Design the right-hand finger of a robot's two-jaw gripper. Datum: the inner pivot pin; x forward, y up along the pins, z outward from the jaws' middle.

A pair of swinging links and a forked link carry the finger and keep it parallel. Their 5 mm pins stand at (0, 0) and at x −12, z +21. Both leave a gap of 10.4 mm for the finger, and the links' ends have a radius of up to 5 mm.

The finger carries a rubber pad, 66 × 34 mm, glued to a flat face at z −5.5. The pad's centre is at x 45, y 15, and its long side rises forward by 30°. Two M3 screws go into the finger's lower edge along the pad.

It squeezes with 170 N and may hold 7 kg. It gets wet, dirty and knocked. The arm holds it far out, so grams count. 40 a year.

The loads are small for metal, so stiffness, low mass and true pin holes decide. I mill the finger from 6061-T6.

At the root it is a tang 10 mm thick, with 0.2 mm of play a side between the links, and deep enough in z to hold both pins. Just ahead of the inner pin this section is about 32 mm deep. The 170 N squeeze, 38 mm further out, gives only about 4 MPa there, and a 7 kg load across it about 5 MPa.

The blade widens 7 mm ahead of the inner pin, which leaves 2 mm to the links' round ends. It then bends upward by 30° to lie behind the pad, and is about 41 mm wide, so the pad is backed to its edges.

From behind, two pockets thin the blade to 6 mm. The rim and a 6 mm web between them keep it stiff. The lower edge has two M3 threads, 5 mm deep.

CAD program (build123d, mm):

```python
"""Right finger. The axes point as in the brief, but the inner pivot pin stands at x 160, z 19.5; y = 0 is the tang's middle."""

import math
from build123d import *

JAW_X = 98
JAW_Z = 19.5
OUTER_PIVOT = (-12, 21)
LINK = 62
TANG = 5
FINGER_FACE = 14
FINGER_BEND = (192, -17)
TIP_SCREW_Z = 20
PAD_SPOT = (205, 15)
PAD_ANGLE = 30
PITCH = {2.5: 0.45, 3: 0.5, 4: 0.7, 5: 0.8, 6: 1, 10: 1.5, 12: 1.5}
Y = Vector(0, 1, 0)
Z = Vector(0, 0, 1)
BELOW = (Align.CENTER, Align.CENTER, Align.MAX)
CUT = Mode.SUBTRACT


def polar(radius, angle):
    return radius * math.cos(math.radians(angle)), radius * math.sin(math.radians(angle))


def at_z(z, spots):
    return [(x, y, z) for x, y in spots]


def shifted(spots, by, angle=0):
    return [tuple((Pos(*by) * Rot(0, 0, angle) * Pos(*spot)).position)[:2] for spot in spots]


def outline(corners, plane=Plane.XY, radius=0):
    """A polygon; a third number rounds that corner."""
    with BuildSketch(plane) as sketch:
        Polygon(*[corner[:2] for corner in corners], align=None)
        for corner in corners:
            if size := corner[2] if len(corner) > 2 else radius:
                fillet(sketch.vertices().sort_by_distance(corner[:2])[0], size)
    return sketch.sketch


def holes(spots, out, d, depth, lead_in=0):
    """Holes whose mouths lie at the spots and look along `out`."""
    with Locations(*[Plane(spot, z_dir=out).location for spot in spots]):
        Cylinder(d / 2, depth, align=BELOW, mode=CUT)
        if lead_in:
            Cone(d / 2, d / 2 + lead_in, lead_in, align=BELOW, mode=CUT)


def tapped(spots, out, d, depth, pitches=3):
    """Blind threads, drilled some pitches deeper."""
    holes(spots, out, d, depth)
    holes(spots, out, d - PITCH[d], depth + pitches * PITCH[d])


PIVOTS = [(JAW_X, JAW_Z), (JAW_X + OUTER_PIVOT[0], JAW_Z + OUTER_PIVOT[1])]
TIP_SCREWS, TIP_SIDE = shifted([(9, 0), (52, 0)], FINGER_BEND, PAD_ANGLE), Vector(polar(1, PAD_ANGLE - 90))  # two screws in each finger's edge

(inner_x, inner_z), (outer_x, outer_z) = shifted(PIVOTS, (LINK, 0))
root = inner_x + 7
with BuildPart() as piece:
    extrude(outline([(inner_x - 3, FINGER_FACE, 5), (250, FINGER_FACE), (250, 25), (192, 31, 12), (170, 46, 8), (outer_x - 9.5, 46, 5)], Plane.XZ), 60, both=True)
    extrude(outline([(130, -TANG), (root, -TANG), (root, -17), (*FINGER_BEND, 6), (*shifted([(64, 0)], FINGER_BEND, PAD_ANGLE)[0], 4), (228, 51, 4), (178, 22), (root, 17), (root, TANG), (130, TANG)]), 50, Z, mode=Mode.INTERSECT)
    with BuildSketch(Plane.XY.offset(FINGER_FACE + 6)):
        with Locations(Pos(*PAD_SPOT) * Rot(0, 0, PAD_ANGLE)):
            with Locations((-4, 0)):
                RectangleRounded(38, 20, 4.5)
            with Locations((26, 0)):
                RectangleRounded(10, 20, 4.5)
    extrude(amount=30, mode=CUT)
    holes([(inner_x, -TANG, inner_z), (outer_x, -TANG, outer_z)], -Y, 5, 2 * TANG)
    tapped(at_z(TIP_SCREW_Z, TIP_SCREWS), TIP_SIDE, 3, 5)

result = piece.part
```
